A cleaning robot rolls along solar panels' frames on rubber-tyred wheels of 120 mm diameter, and this part joins the tyre, which is cured onto it, to a steel insert that takes shaft and key. Measured from the back of the drive housing, the insert lies at 92 to 121.5 mm and is a hexagon 24 mm across flats for 23 mm of its length, from 96 mm on, and turned to 24.6 mm diameter before that and 20 mm beyond; a fixed bearing housing round the shaft stands out 11 mm at 64 mm diameter and 48 mm at 40 mm diameter. The panel's edge runs at 33 mm and presses with 110 N, peak torque is 30 N m, all that the motor gives, when one wheel jams, the wheel works in sun and dust, and 1,200 are needed a year.

The panel's edge runs beside the bearing housing, while the insert sits about 60 mm further out. So the hub is a drum that reaches back over the bearing housing: 110 mm long, open toward the drive housing, with its web near the far end.

It is moulded in glass-filled nylon over the insert, whose hexagon passes the torque without a press fit: 30 N m presses its flats against the nylon with about 14 MPa at most, which the nylon bears. The drum's outside is 104 mm at the large end, which leaves 8 mm for the rubber. The wall grows from 2.3 mm at the mouth to about 5 mm at the web, so the long core draws out.

The load acts about 85 mm from the web and bends it with 110 N × 0.085 m = 9.4 N m. Six ribs, 2.4 mm thick, stiffen the 3.5 mm web between boss and drum. The thin mouth carries the load directly; how far it gives under 110 N is to be tested.

The part in CadQuery (millimetres):

```python
"""Lower hub. z = 0 is its open mouth, 24 mm from the drive housing's back, and z points away from the housing."""

import math

import cadquery as cq

WHEEL_L = 110
LOWER_WEB = 94
WEB_T = 3.5
INSERT_FLATS = 24
INSERT_DEPTH = 26
INSERT_NOSE_D = 20
INSERT_MOUTH_D = 24.6
RIBS = 6  # the number of ribs
DRUM_R = 52


def rounded(*corners):
    """A sketch through corners (x, y) or (x, y, radius)."""
    points = [c[:2] for c in corners]
    face = cq.Sketch().polygon(points + points[:1])
    for x, y, radius in (c for c in corners if len(c) == 3):
        face = face.reset().vertices(cq.selectors.NearestToPointSelector((x, y, 0))).fillet(radius)
    return face.reset()


def lathe(*corners):
    """Revolves a half section (radius, z)."""
    return cq.Workplane("XZ").placeSketch(rounded(*corners)).revolve(360, (0, 0, 0), (0, 1, 0))


HUB_DRAFT = 1.6
INSERT_L = INSERT_DEPTH + WEB_T
INSERT_HEXAGON = (4, INSERT_DEPTH + 1)  # from, to


def insert_outside():
    """Hexagon bar, turned round at both ends; the tool leaves R0.4 at the shoulders."""
    mouth, nose, (low, high) = INSERT_MOUTH_D / 2, INSERT_NOSE_D / 2, INSERT_HEXAGON
    turned = lathe((0, 0), (mouth, 0), (mouth, low, 0.4), (INSERT_FLATS, low), (INSERT_FLATS, high), (nose, high, 0.4), (nose, INSERT_L), (0, INSERT_L))
    return cq.Workplane("XY").polygon(6, INSERT_FLATS / math.cos(math.pi / 6)).extrude(INSERT_L).intersect(turned)


web = LOWER_WEB

boss, inside = web - INSERT_DEPTH, DRUM_R - 4.8
hub = lathe((DRUM_R - HUB_DRAFT, 0), (DRUM_R, WHEEL_L), (DRUM_R - 3.4, WHEEL_L), (inside + 0.6, web + WEB_T, 1.5), (0, web + WEB_T), (0, boss),
            (15.9, boss), (16.4, web, 1), (inside - 0.4, web, 1), (inside + 0.9, 0))
ribs = (
    cq.Workplane("XY", origin=(0, 0, web + 1))
    .polarArray((inside + 11) / 2 + 0.5, 180 / RIBS, 360, RIBS)
    .rect(inside - 9.5, 2.4)
    .extrude(-16, taper=0.8)
)
hub = hub.union(ribs).cut(insert_outside().translate((0, 0, boss)))

result = hub
```
